This cover closes the motor side of a sealed hollow-shaft gear unit and stands between gear and robot arm, carrying 35 N m of torque and 60 N m of tilt; we need 6,000 a year. Heights count from its mounting face into the gear: the arm centres on 74 h7 and has eight M3 screws on a 64 mm circle; the gear's 70 h7 flange and ring rest at 4 mm on a 56 x 1 O-ring, with four M3 threads at right angles on the same circle, midway between arm screws; a 32 x 7 ball bearing slides at 1.2 to 8.2 mm, on a shim and spring washer that start at 0. A 30 x 4.5 lip seal enters from outside, the motor's hub comes as near as -6 mm, and a flexing diaphragm hangs at 6.1 mm and turns up into a 34 mm bore.

A 74 mm cylinder of this height holds about 62 cm³ and the finished cover about 17, so at 6,000 a year it is turned from a C45 forging, then oiled. The 70 mm pilot and the bearing seat are bored in one chucking, because together they set how true the shaft runs to the gear.

The rim stands 5 mm above the plate and so centres both flange and ring. The hub is 33.6 mm outside: 0.2 mm clear of the 34 mm bore, with 0.8 mm of wall round the 32.01 mm sliding seat. Below the mounting face a 5.5 mm boss holds the seal, sunk by 0.2 mm, and a 0.8 mm web that backs the shim. It ends 0.5 mm short of the motor's hub. Counterbores 2.2 mm deep sink low button heads below the mounting face, and the O-ring lies in a groove 0.75 mm deep.

The part in CadQuery (millimetres):

```python
"""Large cover. Origin: the middle of the mounting face."""

import cadquery as cq

EDGE = 0.5
BLEND = 1  # on the rim's outer edge
LEAD_IN = 0.3
SLIDE_PLAY = 0.01
BOLT_HOLE_D = 3.5
COUNTERBORE_D = 6.5
COVER_SCREWS = 4
FIXED_PCD, FIXED_BOLTS = 64, 8
FIRST_FIXED_BOLT = 180 / FIXED_BOLTS
BOSS_D = 36
BEARING_D = 32
BEARING_SEAT_D = BEARING_D + SLIDE_PLAY  # 32 H7: the bearing's outer ring slides
SHAFT_SEAL_D, SHAFT_SEAL_W = 30, 4.5
SEAL_SUNK = 0.2
SEAL_SEAT_DEPTH = SHAFT_SEAL_W + SEAL_SUNK
WEB_BORE, WEB_T = 28, 0.8  # between seal and ball bearing
FLANGE_ORING_BORE = 56
GROOVE_W, GROOVE_DEPTH = 1.5, 0.75
LARGE_D, LARGE_H = 74, 9
LARGE_PLATE_T, LARGE_BOSS_H = 4, 5.5
HUB_D, HUB_H = 33.6, 8.2
LARGE_COUNTERBORE_DEPTH = 2.2
RING_D = 70


def chamfered(corners):
    """(radius, z) points of a turned contour from its corners: (diameter, z) or (diameter, z, chamfer)."""
    spots = [cq.Vector(corner[0] / 2, corner[1]) for corner in corners]
    points = []
    for k, (spot, corner) in enumerate(zip(spots, corners)):
        sides = (spots[k - 1], spots[(k + 1) % len(spots)])
        points += [spot + (side - spot).normalized() * corner[2] for side in sides] if corner[2:] else [spot]
    return [(point.x, point.y) for point in points]


def turned(*corners):
    return cq.Workplane("XZ").polyline(chamfered(corners)).close().revolve(360, (0, 0, 0), (0, 1, 0))


seal_floor = SEAL_SEAT_DEPTH - LARGE_BOSS_H
cover = turned(
    (SHAFT_SEAL_D, -LARGE_BOSS_H, LEAD_IN), (BOSS_D, -LARGE_BOSS_H, EDGE), (BOSS_D, 0),
    (LARGE_D, 0, EDGE), (LARGE_D, LARGE_H), (RING_D, LARGE_H, LEAD_IN), (RING_D, LARGE_PLATE_T),
    (HUB_D, LARGE_PLATE_T), (HUB_D, HUB_H), (BEARING_SEAT_D, HUB_H, LEAD_IN), (BEARING_SEAT_D, seal_floor + WEB_T),
    (WEB_BORE, seal_floor + WEB_T), (WEB_BORE, seal_floor), (SHAFT_SEAL_D, seal_floor))
cover = cover.faces(">Z").edges(cq.selectors.RadiusNthSelector(-1)).fillet(BLEND)

groove = (
    cq.Workplane("XY", origin=(0, 0, LARGE_PLATE_T))
    .circle(FLANGE_ORING_BORE / 2 + GROOVE_W)
    .circle(FLANGE_ORING_BORE / 2)
    .extrude(-GROOVE_DEPTH)
)
cover = cover.cut(groove)

# both sets of holes are drilled upwards from the mounting face
mounting_face = cq.Workplane("YX")
cover = (
    cover.copyWorkplane(mounting_face)
    .polarArray(FIXED_PCD / 2, FIRST_FIXED_BOLT, 360, FIXED_BOLTS)
    .hole(BOLT_HOLE_D)
)
cover = (
    cover.copyWorkplane(mounting_face)
    .polarArray(FIXED_PCD / 2, 0, 360, COVER_SCREWS)
    .cboreHole(BOLT_HOLE_D, COUNTERBORE_D, LARGE_COUNTERBORE_DEPTH)
)

result = cover
```
